This cap closes the battery space in a 30 mm handle. Anglers open it with wet hands and no tools. Heights are from the handle's mouth.

- A neck stands there: 25 mm outside, 22.5 mm bore, top at 14.2 mm. Two opposite lugs, on a line square to that of the cells, reach 26.9 mm across; each is 6.4 mm wide, from 10 to 12.5 mm up. Seen from above, its ramped flank is 4 mm anticlockwise of the lugs' line, and its square flank 2.4 mm clockwise.
- A cord leaves the neck's side below 6.5 mm and must stay free.
- Two cells stand 5.3 mm either side of the axis and push up with 6 N each, on a contact disc 21.8 mm across and 0.5 mm thick. The cap carries the disc, with its upper face at 11.7 mm. It has a central slot of 6.2 x 1.4 mm, which must end up square to the line of the cells.
- The seal is an O-ring, 20 x 1.5 mm, of silicone of 50 Shore A. It is greased, so that the cells' springs can lift the cap against its drag.

Rain and spray, IP44. It must not shake loose. 30,000 a year.

The lugs call for a bayonet, and the cells' 12 N can lock it. The cap goes on where the lugs meet two gaps in its bore, is pushed in by 0.8 mm and turned by 45 degrees. Ledges pass under the lugs with 0.75 mm of overlap a side. Then the springs lift the cap, and a 0.6 mm catch stands behind each lug's square flank. To open it, push and turn back.

It is moulded in ASA, with the handle's 30 mm diameter and a domed top 2 mm thick. Two notches, 8 x 5 mm, go right through the wall, so that slides can form the sills and catches. The rim stops at 7 mm, clear of the cord. While the cap is pushed in, the rim dips to 6.2 mm, and a cord that lies high is nudged down by up to 0.3 mm.

A stopper inside carries the O-ring into the neck's bore, on a 20 mm seat that squeezes it by 17%. The contact disc, bonded below, forms the groove's other side. A tongue of 6 x 1.2 mm centres and turns the disc, and a ring backs it where the cells press.

CAD program (CadQuery, mm):

```python
"""End cap, as locked. Origin on the axis at the handle's mouth, Z up; the lugs lie along X, the cells along Y. The lugs enter by the only two gaps in its bore."""

from math import asin, atan2, cos, degrees, radians, sin, tan
import cadquery as cq

DRAFT, CORE_DRAFT = 1, 0.5
SLOPE, CORE_SLOPE = tan(radians(DRAFT)), tan(radians(CORE_DRAFT))
WALL = 2
HANDLE_D = 30
ORING_BORE = 20
ORING_GROOVE = 2
NECK_D = 25
CAP_UP, CAP_H, DOME_D, DOME_H = 7, 10.5, 20, 3.8
NOTCH_UP, NOTCH_W, NOTCH_H = 10, 8, 5
CAP_BORE = 27.4
LEDGE_D = 25.4
CAP_TURN, CATCH_W, CATCH_H = 45, 1.5, 0.6  # the cap is pushed in past its catches, and then turned
LUG_BACK = NOTCH_W / 2 - CATCH_W - 0.1
STOPPER_D, STOPPER_BORE, STOPPER_UP = 22.1, 17, 11.7  # the cap's stopper carries its O-ring into the neck
BRIDGE_T = 0.5
TONGUE_L = 6
TONGUE_W = 1.2
CELL_PITCH = 10.6
BRIDGE_UP = STOPPER_UP - BRIDGE_T


def cap_notch():
    """Its sill hooks under a lug, and keeps a catch that stands behind it."""
    corner = cq.Workplane("XY", origin=(NECK_D / 2 - 0.5, -NOTCH_W / 2, NOTCH_UP))
    catch = corner.box((CAP_BORE - NECK_D) / 2 + 0.5, CATCH_W, CATCH_H, centered=False)
    return corner.box(HANDLE_D, NOTCH_W, NOTCH_H, centered=False).cut(catch)


def dome_middle(apex, radius, height):
    """The middle of a dome's arc, which is level at its apex on the axis."""
    half = atan2(height, radius)
    sphere_r = (radius**2 + height**2) / (2 * height)
    return sphere_r * sin(half), apex - sphere_r * (1 - cos(half))


outer, top, ceiling, shoulder = HANDLE_D / 2, CAP_UP + CAP_H, NOTCH_UP + NOTCH_H, STOPPER_UP + ORING_GROOVE
ledge, lug, lean = degrees(asin(NOTCH_W / CAP_BORE)), degrees(asin(2 * LUG_BACK / LEDGE_D)), CAP_H * CORE_SLOPE
apex, inner_apex = top + DOME_H, top + DOME_H - WALL
inner_r = STOPPER_BORE / 2 - lean

cap = (
    cq.Workplane("XZ")
    .moveTo(0, apex)
    .threePointArc(dome_middle(apex, DOME_D / 2, DOME_H), (DOME_D / 2, top))
    .lineTo(outer - CAP_H * SLOPE, top)
    .lineTo(outer, CAP_UP)
    .lineTo(CAP_BORE / 2, CAP_UP)
    .lineTo(CAP_BORE / 2 - lean, ceiling)
    .lineTo(STOPPER_D / 2, ceiling)
    .lineTo(STOPPER_D / 2, shoulder)
    .lineTo(ORING_BORE / 2, shoulder)
    .lineTo(ORING_BORE / 2, STOPPER_UP)
    .lineTo(STOPPER_BORE / 2, STOPPER_UP)
    .lineTo(inner_r, ceiling)
    .threePointArc(dome_middle(inner_apex, inner_r, inner_apex - ceiling), (0, inner_apex))
    .close()
    .revolve(360, (0, 0), (0, 1))
)
cap = (
    cap.edges(cq.selectors.BoxSelector((-outer, -outer, top - 0.1), (outer, outer, top + 0.1), boundingbox=True))
    .edges(cq.selectors.RadiusNthSelector(-1))
    .fillet(1.2)
)

# a ring backs the bridge contact where the cells press
ring_x, ring_wide = CELL_PITCH / 2, 1.3 / 2
ring_narrow = ring_wide - (inner_apex - STOPPER_UP) * SLOPE
ring = (
    cq.Workplane("XZ")
    .polyline([
        (ring_x - ring_narrow, STOPPER_UP),
        (ring_x + ring_narrow, STOPPER_UP),
        (ring_x + ring_wide, inner_apex),
        (ring_x - ring_wide, inner_apex),
    ])
    .close()
    .revolve(360, (0, 0), (0, 1))
)
cap = cap.union(ring)

# the ledges
ledges = (
    cq.Workplane("XZ")
    .polyline([(LEDGE_D / 2, CAP_UP), (outer - 1, CAP_UP), (outer - 1, ceiling), (LEDGE_D / 2 - lean, ceiling)])
    .close()
    .revolve(180 + ledge - CAP_TURN - lug, (0, 0), (0, 1))
)
for turn in (0, 180):
    cap = cap.union(ledges.rotate((0, 0, 0), (0, 0, 1), turn - ledge))

for turn in (0, 180):
    cap = cap.cut(cap_notch().rotate((0, 0, 0), (0, 0, 1), turn))

# a tongue centres the bridge contact and turns it
tongue = (
    cq.Workplane("XY", origin=(0, 0, BRIDGE_UP))
    .slot2D(TONGUE_L, TONGUE_W)
    .extrude(inner_apex - BRIDGE_UP + 0.5, taper=-CORE_DRAFT)
)
result = cap.union(tongue)
```
